Between the hanging eye of a pendant and the U-shaped yoke below it sits an ornament that joins the two. Datum: the yoke's pivot axis, at the centre, y up.

- Yoke: flat wire 0.9 mm thick and 2.5 mm deep. Its top face is at y = 14.05, its sides at x = ±10.3, and its outside corners have a 4.05 mm radius.
- Eye: a ring of 1.3 mm wire in the same plane, with a straight foot 1 mm long, centred at y = 18.75, and corners of 2 mm centre-line radius.
- Load: 25 N up at the eye, taken down at x = ±9.85. The yoke is too slender to carry this across its whole width alone.
- The eye is hard-soldered first. The yoke follows with soft solder, so that it keeps its spring.
- It is seen from both faces, and the ornament should run down the shoulders.
- Our forge fills nothing under 1.5 mm.
- 20,000 a year.

The ornament I want has beads down to 1.2 mm and fine ribs, which the forge won't fill. It is therefore lost-wax cast, solid, in phosphor bronze, and alike on both faces about a parting in the middle plane.

Seven steps up to 2.5 mm thick fall from y = 18.6 at the centre to 16.5 at the sides, with ribbed gaps 2 mm thick between them. This block stiffens the yoke out to x = ±6.5. Six beads, 1.7 falling to 1.2 mm, follow each shoulder on a thin web.

The underside follows the yoke with 0.05 mm for solder. The steps and gaps alone give at least 26 mm² of joint, so 25 N averages about 1 MPa.

For the eye, the core rises to full height over 5.6 mm. A saddle milled in it follows the foot and its corners, and the wire lies 0.5 mm deep. That wets about 6 mm², or some 4 MPa under the pull.

CAD program (CadQuery, mm):

```python
"""Crest."""

import math

import cadquery as cq

SOLDER_GAP = 0.05
ARM_X = 9.4  # inner faces of the yoke's arms
YOKE_T = 0.9
YOKE_DEPTH = 2.5
YOKE_R = 3.6
YOKE_Y = 13.6  # centre line of the yoke's top
CREST_Y, CREST_TOP = YOKE_Y + YOKE_T / 2 + SOLDER_GAP, 18.6
STEPS = [(0, 1.7, CREST_TOP), (2.35, 1.5, 18.2), (4.4, 1.1, 17.4), (6.1, 0.8, 16.5)]  # x, width, top
STEP_H, GAP_H, WEB_H = YOKE_DEPTH / 2, 1.0, 0.7  # above the parting
STEP_EDGE = 0.2
BEAD_Z = 0.35  # the beads' domes start here, which widens their seat on the yoke
RIDGE_L = 5.6  # the crest's core rises to the eye over this length
SADDLE_D, SADDLE_DEPTH = 1.5, 0.5  # its groove, and how deep the eye's foot lies in it
RIB_R, RIB_RISE, RIB_PITCH = 0.2, 0.08, 0.4
BEADS = [(7.3, 14.8, 1.7), (8.8, 14.3, 1.6), (9.9, 13.2, 1.5), (10.5, 11.9, 1.4), (10.7, 10.7, 1.3), (10.7, 9.6, 1.2)]  # x, y, diameter
EYE_WIRE, EYE_R, EYE_CORNER = 1.3, 2.5, 2.0
EYE_Y = CREST_TOP - SADDLE_DEPTH + EYE_WIRE / 2 + EYE_CORNER


def make_dome(diameter):
    """One face of a bead on the crest."""
    r = diameter / 2
    k = r * math.sqrt(0.5)
    return (
        cq.Workplane("XZ")
        .lineTo(r, 0)
        .lineTo(r, BEAD_Z)
        .threePointArc((k, BEAD_Z + k), (0, BEAD_Z + r))
        .close()
        .revolve(360, (0, 0), (0, 1))
    )


def make_gap(left, right, top):
    """The ribbed ground between two steps."""
    count = int((top - CREST_Y) / RIB_PITCH)
    half = math.sqrt(RIB_R**2 - (RIB_R - RIB_RISE) ** 2)
    profile = cq.Workplane("YZ", origin=(left, 0, 0)).moveTo(CREST_Y, 0).lineTo(CREST_Y, GAP_H)
    for i in range(count):
        y = (CREST_Y + top) / 2 + (i - (count - 1) / 2) * RIB_PITCH
        profile = profile.lineTo(y - half, GAP_H).threePointArc((y, GAP_H + RIB_RISE), (y + half, GAP_H))
    return profile.lineTo(top, GAP_H).lineTo(top, 0).close().extrude(right - left)


def make_crest_form():
    """The crest as cast: solid, and alike on both faces."""
    standing = (True, False, False)
    form = cq.Workplane("XY", origin=(0, CREST_Y, 0)).box(RIDGE_L, CREST_TOP - CREST_Y, GAP_H, centered=standing)
    for (left, _, _), (right, _, top) in zip(STEPS, STEPS[1:]):
        form = form.union(make_gap(left, right, top))
    for x, width, top in STEPS:
        step = (
            cq.Workplane("XY", origin=(x, CREST_Y, 0))
            .box(width, top - CREST_Y, STEP_H, centered=standing)
            .faces(">Z")
            .edges()
            .fillet(STEP_EDGE)
        )
        form = form.union(step)
    web = (
        cq.Workplane("XY")
        .polyline([(STEPS[-1][0], BEADS[-1][1]), *(bead[:2] for bead in BEADS[::-1]), (STEPS[-1][0], BEADS[0][1])])
        .close()
        .extrude(WEB_H)
    )
    form = form.union(web)
    for x, y, diameter in BEADS:
        form = form.union(make_dome(diameter).translate((x, y, 0)))
    yoke = (
        cq.Workplane("XY")
        .box(2 * (ARM_X + YOKE_T + SOLDER_GAP), 2 * CREST_Y, 2 * YOKE_DEPTH)
        .edges("|Z")
        .fillet(YOKE_R + YOKE_T / 2 + SOLDER_GAP)
    )
    return form.cut(yoke).mirror("YZ", union=True).mirror("XY", union=True)


def saddle_path():
    """The middle of the groove under the eye's foot, from the eye's centre."""
    flat, r = EYE_R - EYE_CORNER, EYE_CORNER + SOLDER_GAP - (SADDLE_D - EYE_WIRE) / 2
    k = r * math.sqrt(0.5)
    return (
        cq.Workplane("XY")
        .moveTo(-flat - r, 0)
        .threePointArc((-flat - k, -k), (-flat, -r))
        .lineTo(flat, -r)
        .threePointArc((flat + k, -k), (flat + r, 0))
        .wire()
    )


def make_wire(path, diameter):
    start = cq.Plane(origin=path.val().startPoint(), normal=path.val().tangentAt(0))
    return cq.Workplane(start).circle(diameter / 2).sweep(path)


# The saddle follows the eye's foot, a solder gap away
saddle = make_wire(saddle_path(), SADDLE_D).translate((0, EYE_Y, 0))
result = make_crest_form().cut(saddle)
```
